A hood on a robot's nose shields the front of the arm's shoulder and carries a brow piece with a laser scanner and two drop sensors.

y runs rearward from the shoulder axis, z up from the floor, x from the middle. The nose's top is at z 333, with 3.4 mm holes at x ±71, y -46 and -16 for screws from below. At the front it rounds down with radius 27, from y -67 in the middle and from y -53 at x ±81. Shoulder and chain hoods fill the space behind, out to x ±65 and as far forward as y -57.5. From y -10 rearward the chain hoods' screw tabs reach out to x ±75.

The brow comes on from the front at y -92, between z 398 and 440. Its lugs reach out to x ±77.9, with screw holes at y -87, z 406 and 431. The scanner turns about y -55. Its beam leaves at z 395 and needs 67° to either side. The drop sensors look down and forward through the same gap.

The folded wrist, radius 42, comes to rest about y 0, z 483. Keep behind y -103. 60 a year, without tooling.

The hood must hold the brow in front and leave the shoulder free behind. I make it a shell 162 mm wide with 3 mm walls, open at the rear and at the brow, printed in PA12 and painted. Seen from the side, its edge slopes back from the top at the brow to the nose, so it stays away from the folded wrist.

The inside is 156 mm wide, 3 mm clear of the chain hoods' tabs on each side. Four small feet inside the walls take thread-forming screws through the nose; they stand 2 mm clear of the chain hoods. Ahead of them the nose rounds down, so the hood's front corners stand up to 3.3 mm above it, too little for a finger. The brow's lugs go in between the walls, and two screws a side hold them. Between plain 3 mm walls they would have only 0.1 mm a side, and a print this wide can be out by 0.3%, or 0.5 mm. The brow is a print too, so the two can close on each other by 1 mm, or 0.5 mm a side. So the walls are relieved by 0.5 mm inside at the lugs, to 2.5 mm. That gives the lugs 0.6 mm a side, and leaves 0.1 mm for paint at worst.

The scanner decides the slit. At beam height the front surface lies about 30 mm ahead of its axis, and 30.5 × tan 67° = 72 mm, so the slit runs to x ±72. It is 9 mm high, from z 392 to 401. Below it the front has a panel dished 6 mm deep, with 2 mm of wall behind. At the nose that wall comes back to y -58.8, 1.3 mm ahead of the foremost chain hood. A dish 7 mm deep would leave only 0.3 mm, and print tolerance and paint can use that up.

CAD program (build123d, mm):

```python
"""Front pod: the hood. x and z are the brief's; y is the robot's, and the shoulder axis lies at y -254."""

import math
from functools import cache
from build123d import *

CUT = Mode.SUBTRACT
SPINE_Z = 333
POD_HALF, POD_WALL, POD_TOP, BROW_Z = 81, 3, 440, 398
POD_PROFILE = [(-248, SPINE_Z), (-321, SPINE_Z), (-333, 392), (-346, BROW_Z), (-346, POD_TOP), (-335, POD_TOP)]
POD_SLOTS = [((-259, 334), (-301, 390)), ((-271, 334), (-300, 372)), ((-283, 334), (-301, 359))]
RECESS, RECESS_DEPTH = ((57, 380), (46, 370)), 6  # half width and top of the mouth and of the floor; deeper, its wall would near the chain hood
BROW_SIDE = -353
BROW_SCREWS = [(-341, 431), (-341, 406)]
LUG_RELIEF, LUG_RELIEF_REAR = 0.5, -335  # inside the walls, for the brow's lugs: depth, and how far back it runs
POD_FEET = [(71, -300), (71, -270)]
SCANNER_AT = (0, -309)
SLIT_HALF = 72
TAPPING_PILOT = 2.3


def polar(r, angle):
    return r * math.cos(math.radians(angle)), r * math.sin(math.radians(angle))


def facing(at, way, x=None):
    """A place whose z points along way."""
    return Location(Plane(at, x_dir=x, z_dir=way) if x else Plane(at, z_dir=way))


def across(y, z, angle=0, side=1, x=0):
    """A place on an axis across the robot: its z points along x (or -x), its x rearward, turned up by angle."""
    return facing((x, y, z), (side, 0, 0), (0, *polar(1, angle)))


def spots(points, z, way=1):
    """Places at height z that look up (way 1) or down (-1)."""
    return [facing((*p, z), (0, 0, way), (1, 0, 0)) for p in points]


def both(points):
    return [(s * p[0], *p[1:]) for s in (-1, 1) for p in points]


SIDES = (-1, 1)
RIGHT = (1, 0, 0)


def outline(points, radius=0):
    """A polygon; a third number at a corner, or radius for all, rounds it."""
    with BuildSketch() as sketch:
        turn = sum(a[0] * b[1] - a[1] * b[0] for a, b in zip(points, [*points[1:], points[0]]))
        Polygon(*[p[:2] for p in (points if turn > 0 else points[::-1])], align=None)
        for p in points:
            if r := (p[2] if len(p) > 2 else radius):
                fillet(sketch.vertices().sort_by_distance((*p[:2], 0))[0], r)
    return sketch.sketch


def oblong(x0, x1, y0, y1, radius=0):
    return outline([(x0, y0), (x1, y0), (x1, y1), (x0, y1)], radius)


def slot(a, b, width):
    with BuildSketch() as sketch:
        with Locations(((a[0] + b[0]) / 2, (a[1] + b[1]) / 2)):
            SlotCenterToCenter(math.dist(a, b), width, rotation=math.degrees(math.atan2(b[1] - a[1], b[0] - a[0])))
    return sketch.sketch


def prism(sketch, z0, z1, mode=Mode.ADD, plane=Plane.XY):
    """Extrudes a sketch on the plane from z0 to z1."""
    return extrude(sketch.moved(plane.offset(z0).location), z1 - z0, dir=plane.z_dir, mode=mode)


def brick(x0, x1, y0, y1, z0, z1, mode=Mode.ADD):
    (x0, x1), (y0, y1), (z0, z1) = sorted((x0, x1)), sorted((y0, y1)), sorted((z0, z1))
    add(Solid.make_box(x1 - x0, y1 - y0, z1 - z0, Plane((x0, y0, z0))), mode=mode)


def rod(d, z0, z1, mode=Mode.ADD):
    add(Solid.make_cylinder(d / 2, abs(z1 - z0), Plane.XY.offset(min(z0, z1))), mode=mode)


def drilled(places, d, depth):
    with Locations(*places):
        rod(d, -depth, 0, CUT)


def pod_recess(inset):
    """The dished panel in the pod's front."""
    (y0, z0), (y1, z1) = POD_PROFILE[1:3]
    front = Plane((0, y0, z0), x_dir=RIGHT, z_dir=(0, z0 - z1, y1 - y0))
    rims = [oblong(-w - inset, w + inset, -30, top - z0 + inset, r + inset).moved(front.offset(depth - inset).location) for (w, top), r, depth in zip(RECESS, (10, 5), (0.5, -RECESS_DEPTH))]
    return Solid.make_loft([rim.face().outer_wire() for rim in rims], ruled=True)


@cache
def make_front_pod():
    with BuildPart() as part:
        prism(outline([*POD_PROFILE[:5], (*POD_PROFILE[5], 14)]), -POD_HALF, POD_HALF, plane=Plane.YZ)
        fillet([e for e in part.edges() if abs(e.center().X) > POD_HALF - 0.1 and -335 < e.center().Y < -320 and e.center().Z < 390], 2.5)
        inside = [(-230, SPINE_Z - 1), (-317.5, SPINE_Z - 1), (-330.5, 394), (-343, 400), (-350, 400), (-350, POD_TOP - POD_WALL), (-230, POD_TOP - POD_WALL)]
        room = prism(outline(inside), POD_WALL - POD_HALF, POD_HALF - POD_WALL, Mode.PRIVATE, Plane.YZ)
        add(room - pod_recess(2), mode=CUT)
        add(pod_recess(0), mode=CUT)
        brick(-SLIT_HALF, SLIT_HALF, BROW_SIDE, SCANNER_AT[1], POD_PROFILE[2][1], BROW_Z + 3, CUT)  # the scanner's slit
        for x, y in both(POD_FEET):
            brick(x - 4 * math.copysign(1, x), math.copysign(POD_HALF - 1, x), y - 4, y + 4, SPINE_Z, SPINE_Z + 10)
        drilled(spots(both(POD_FEET), SPINE_Z, -1), TAPPING_PILOT, 8)
        for s in SIDES:
            for a, b in POD_SLOTS:
                prism(slot(a, b, 3.5), *sorted((s * (POD_HALF - 1.8), s * (POD_HALF + 1))), CUT, Plane.YZ)
            wall = POD_HALF - POD_WALL
            brick(s * (wall - 1), s * (wall + LUG_RELIEF), POD_PROFILE[3][0] - 1, LUG_RELIEF_REAR, BROW_Z + 2, POD_TOP - POD_WALL, CUT)
            drilled([across(y, z, side=s, x=s * POD_HALF) for y, z in BROW_SCREWS], 2.5, POD_WALL)
    return part.part


result = make_front_pod()
```
